In a robot's nose a rotary ball-screw nut lifts the tool shaft, and it must stand exactly above a second nut on the same shaft. This plate holds it on four cast posts with M5 threads, 56 mm from the shaft's axis at 50°, 115°, 245° and 310°. The posts at 50° and 245° also have 8 mm seats, 4 mm deep, bored together with the lower nut's seat. The nut's body is 56 mm across and enters from below; its flange has six screws on a 64 mm circle. On top stands a stop sleeve with three M4 screws on a 72 mm circle. The nut pulls with up to 1,200 N, and the sleeve brings down a blow of 9.5 kN. A cover leaves about 63 mm of radius. Yearly need: 600.

Position matters most here. The 56 mm bore and two 8 mm dowel seats are milled in one plate of 6061, which is then anodised. Hollow dowels in those seats surround the M5 screws, so locating and fastening share the same posts and need no extra room.

The plate is 12 mm thick. That gives the nut's and the sleeve's M4 screws ample thread in aluminium, and the blow passes on at about 9.5 / 4 = 2.4 kN a post on average. All M4 threads go right through, so nut and sleeve can be screwed on from opposite sides.

The outline is an 88 mm disc joined to a four-cornered plate that ends 6 mm beyond each post's centre. Its corners reach 62 mm from the axis, inside the cover, and 12 mm fillets blend the two shapes.

The part in CadQuery (millimetres):

```python
"""Nut plate."""

import math
import cadquery as cq

CLEAR = {3: 3.4, 4: 4.5, 5: 5.5, 6: 6.6, 8: 9, 10: 11}
LEAD_IN = 0.5
NUT_POST_D = 13
NUT_POST_R = 56
NUT_POST_ANGLES = (50, 115, 245, 310)
NUT_DOWEL_D, NUT_DOWEL_L = 8, 8  # two hollow dowels put the screw's nut on the spline nut's axis
NUT_BODY = 56
NUT_FLANGE = 72
NUT_PCD = 64
NUT_PLATE_T = 12
SLEEVE_PCD = 72


def polar(r, angle):
    return r * math.cos(math.radians(angle)), r * math.sin(math.radians(angle))


def circle_of(pcd, count, start=0):
    return [polar(pcd / 2, start + 360 * k / count) for k in range(count)]


def seat(d, depth):
    """A bore with a lead-in at its mouth."""
    return (
        cq.Workplane("XZ")
        .polyline([(0, 0), (d / 2 + LEAD_IN, 0), (d / 2, LEAD_IN), (d / 2, depth), (0, depth)])
        .close()
        .revolve(360, (0, 0), (0, 1))
    )


SLEEVE_SCREWS = circle_of(SLEEVE_PCD, 3)
NUT_POSTS = [polar(NUT_POST_R, angle) for angle in NUT_POST_ANGLES]
NUT_DOWELS = NUT_POSTS[::2]
NUT_HOLES = circle_of(NUT_PCD, 6, 30)


def on_flange(edge):
    """True for the upright edges where the round flange meets the post web."""
    center = edge.Center()
    return abs(math.hypot(center.x, center.y) - NUT_FLANGE / 2 - 8) < 0.01


plate = (
    cq.Workplane("XY")
    .polyline(NUT_POSTS)
    .close()
    .offset2D(NUT_POST_D / 2 - 0.5)
    .extrude(NUT_PLATE_T)
    .union(cq.Workplane("XY").circle(NUT_FLANGE / 2 + 8).extrude(NUT_PLATE_T))
    .edges("|Z")
    .filter(on_flange)
    .fillet(12)
)

plate = plate.cut(seat(NUT_BODY, NUT_PLATE_T))
plate = (
    plate.faces(">Z")
    .workplane(origin=(0, 0, NUT_PLATE_T))
    .pushPoints(NUT_HOLES + SLEEVE_SCREWS)
    .hole(4)
)
plate = (
    plate.faces(">Z")
    .workplane(origin=(0, 0, NUT_PLATE_T))
    .pushPoints(NUT_POSTS)
    .hole(CLEAR[5])
)
for x, y in NUT_DOWELS:
    plate = plate.cut(seat(NUT_DOWEL_D, NUT_DOWEL_L / 2 + LEAD_IN).translate((x, y, 0)))

result = plate
```
